In an orbital weld head this part carries the electrode round the tube and brings it its current. Datum: tube axis and electrode plane (x).

- A 102 mm tube must pass in sideways.
- Two 24-tooth, module 1 pinions drive it, 98 mm from the axis and 82.3° apart. In a jam one alone gives 25 N m.
- Its face at x = -3 slides on a brass ring, radius 65 to 84, with 100 A and pulses to 200 A.
- A fixed rib, 8.88 mm wide at radius 74.5, guides it from the other side, reaching x = 3.4. Eight sprung 4 mm balls press there and drop about 0.3 mm as the opening passes.
- It holds a 2.4 mm electrode radially, a ceramic shield of 62 mm outer radius with M3 screws 30° to each side at x = 1.5, and a 3 x 4 mm magnet at radius 82, 60° round.
- Room ends at x = 6.4. 150 a year.

The centre distance fixes the teeth: 2 × 98 − 24 = 172 at module 1. Eighteen pitches to each side of the top are cut away. That opens 103.6 mm for the tube and spans 75°, less than the pinions' 82.3°, so one pinion always drives.

Brass carries the current and slides on the ring. In a jam one tooth takes 25/0.086 = 290 N, about 75 MPa over 8.5 mm of width. The ring is turned and hobbed whole from stress-relieved tube, so that it keeps its shape when the opening is milled; nickel plating follows.

It is 9 mm thick. The groove is 9 mm wide and 3 mm deep, which leaves 6 mm of metal beneath. Towards each tip the groove widens to catch the rib, by 0.7 mm on its inner side and 0.4 mm on its outer where the opening cuts it off, and a sloping cut in its floor lifts the balls back up. The electrode sits in a 2.45 mm hole that comes out in a tooth gap, locked by an M3 set screw from the side. The gap is only 1.7 mm wide at the pitch circle, so the hole nicks the teeth on both sides. They keep 6 mm of whole width, on which a jam makes about 75 × 8.5/6 = 106 MPa; even soft free-cutting brass yields only at about 125 MPa.

CAD program (FreeCAD, mm):

```python
"""Rotor."""

import FreeCAD as App
import Part
from FreeCAD import Vector
from math import acos, cos, pi, radians, sin, tan

PITCH = {2: 0.4, 2.5: 0.45, 3: 0.5, 4: 0.7, 5: 0.8, 6: 1, 8: 1.25}


def polar(radius, angle):
    """(y, z) at an angle from straight down, positive toward +y."""
    return radius * sin(radians(angle)), -radius * cos(radians(angle))


def symmetric(corners):
    """A whole outline from the corners of its +y half."""
    return [*corners, *[(-y, z) for y, z in reversed(corners)]]


NOSE_R = 108
MODULE, BACKLASH = 1, 0.1
ROTOR_TEETH = 172
ROTOR_X0, ROTOR_X1, ROTOR_BORE_R, TEETH_X0 = -3, 6, 62, -2.5
ROTOR_ROOT_R, ROTOR_TIP_R = MODULE * (ROTOR_TEETH / 2 - 1.25), MODULE * (ROTOR_TEETH / 2 + 1)
OPENING_ANGLE = 18 * 360 / ROTOR_TEETH  # the rotor ends in a tooth gap
THROAT_HALF = ROTOR_ROOT_R * sin(radians(OPENING_ANGLE))
SHIELD_R = 58
SHIELD_SCREW_ANGLE = 30
SHIELD_SCREW_X = 1.5
SHIELD_THREAD = 5
TRACK_R, TRACK_W, TRACK_X, TRACK_FLARE, FLARE_ANGLES = 74.5, 9, 3, 1, (128, 142)
RAMP_D, RAMP = 7.938, [(129, -0.25), (138, 0.85)]  # (angle, depth) of the groove that lifts each ball onto the track's floor
ELECTRODE_BORE = 2.45
ELECTRODE_SCREW_R = 66
HOME_R, MAGNET_ANGLE, MAGNET_D, MAGNET_T = 82, 60, 3, 4  # past the arc shield's end, where the rotor stays cool
MAGNET = polar(HOME_R, MAGNET_ANGLE)
RING_W = 19
RING_R1 = TRACK_R + RING_W / 2


def disc(radius, x0, x1):
    """A cylinder on the rotor's axis."""
    return Part.makeCylinder(radius, x1 - x0, Vector(x0, 0, 0), Vector(1, 0, 0))


def prism(corners, x0, x1):
    """A polygon of (y, z) corners, extruded from x0 to x1."""
    points = [Vector(x0, y, z) for y, z in corners]
    return Part.Face(Part.makePolygon(points + points[:1])).extrude(Vector(x1 - x0, 0, 0))


def track_taper(angles, widths):
    """A stretch of the track's line at each tip, whose width changes between two angles."""
    tapers = []
    for side in (1, -1):
        start, end = [[polar(TRACK_R + way * width / 2, side * angle) for way in (-1, 1)] for angle, width in zip(angles, widths)]
        tapers.append(prism([*start, *reversed(end)], TRACK_X, ROTOR_X1))
    return tapers


def hole(d, depth, at, way):
    """A hole that starts at a point and runs along way."""
    return Part.makeCylinder(d / 2, depth, at, way)


def tapped(size, depth, at, way):
    """A blind thread, drilled three pitches deeper."""
    return [hole(size, depth, at, way), hole(size - PITCH[size], depth + 3 * PITCH[size], at, way)]


def tooth_flank(teeth):
    """(radius, half angle) of a 20 degree involute tooth, from root to tip."""
    pitch_r, pressure = MODULE * teeth / 2, radians(20)
    base, root, tip = pitch_r * cos(pressure), pitch_r - 1.25 * MODULE, pitch_r + MODULE

    def half(r):
        roll = acos(base / r)
        return (pi * MODULE / 2 - BACKLASH) / (2 * pitch_r) + tan(pressure) - pressure - tan(roll) + roll

    return [(r, half(r)) for r in (root, (root + tip) / 2, tip)]


def gear(teeth, turn, x):
    """A spur gear's outline at x, with a tooth at an angle of turn from +y."""
    flank, step, edges = tooth_flank(teeth), 2 * pi / teeth, []
    for k in range(teeth):
        rise, fall, ahead = [
            [Vector(x, r * cos(radians(turn) + n * step + way * a), r * sin(radians(turn) + n * step + way * a)) for r, a in flank]
            for n, way in ((k, -1), (k, 1), (k + 1, -1))
        ]
        edges += [
            Part.Arc(*rise).toShape(),
            Part.LineSegment(rise[-1], fall[-1]).toShape(),
            Part.Arc(*reversed(fall)).toShape(),
            Part.LineSegment(fall[0], ahead[0]).toShape(),
        ]
    return Part.Face(Part.Wire(edges))


ROTOR_TURN = 180 / ROTOR_TEETH  # the electrode lies in a tooth gap
RAMPS = [[Vector(TRACK_X - depth + RAMP_D / 2, *polar(TRACK_R, side * angle)) for angle, depth in RAMP] for side in (1, -1)]  # their axes
ROTOR_OPENING = symmetric([(THROAT_HALF, 0), polar(ROTOR_ROOT_R, 180 - OPENING_ANGLE), polar(NOSE_R + 10, 180 - OPENING_ANGLE)])

rotor = gear(ROTOR_TEETH, ROTOR_TURN, TEETH_X0).extrude(Vector(ROTOR_X1 - TEETH_X0, 0, 0))

# contact face
rotor = rotor.fuse(disc(RING_R1, ROTOR_X0, TEETH_X0)).removeSplitter()

# bore and opening
rotor = rotor.cut(disc(ROTOR_BORE_R, ROTOR_X0, ROTOR_X1))
rotor = rotor.cut(prism(ROTOR_OPENING, ROTOR_X0, ROTOR_X1))

# track for the fixed rib, with flared mouths
track = disc(TRACK_R + TRACK_W / 2, TRACK_X, ROTOR_X1).cut(disc(TRACK_R - TRACK_W / 2, TRACK_X, ROTOR_X1))
track = track.multiFuse(track_taper(FLARE_ANGLES, (TRACK_W, TRACK_W + 2 * TRACK_FLARE))).removeSplitter()
rotor = rotor.cut(track).removeSplitter()

holes = [hole(RAMP_D, (end - start).Length, start, end - start) for start, end in RAMPS]
holes.append(hole(ELECTRODE_BORE, ROTOR_TIP_R - SHIELD_R, Vector(0, 0, -ROTOR_TIP_R), Vector(0, 0, 1)))

electrode_screw = Vector(ROTOR_X1, *polar(ELECTRODE_SCREW_R, 0))
holes.append(hole(3, ROTOR_X1, electrode_screw, Vector(-1, 0, 0)))
holes.append(hole(3 - PITCH[3], ROTOR_X1 + 1.8, electrode_screw, Vector(-1, 0, 0)))

holes.append(hole(MAGNET_D + 0.1, MAGNET_T + 0.2, Vector(ROTOR_X1, *MAGNET), Vector(-1, 0, 0)))

for angle in (SHIELD_SCREW_ANGLE, -SHIELD_SCREW_ANGLE):
    at, way = Vector(SHIELD_SCREW_X, *polar(SHIELD_R, angle)), Vector(0, *polar(1, angle))
    holes += tapped(3, ROTOR_BORE_R - SHIELD_R + SHIELD_THREAD, at, way)

for tool in holes:
    rotor = rotor.cut(tool)

result = rotor.removeSplitter()
Part.show(result)
```
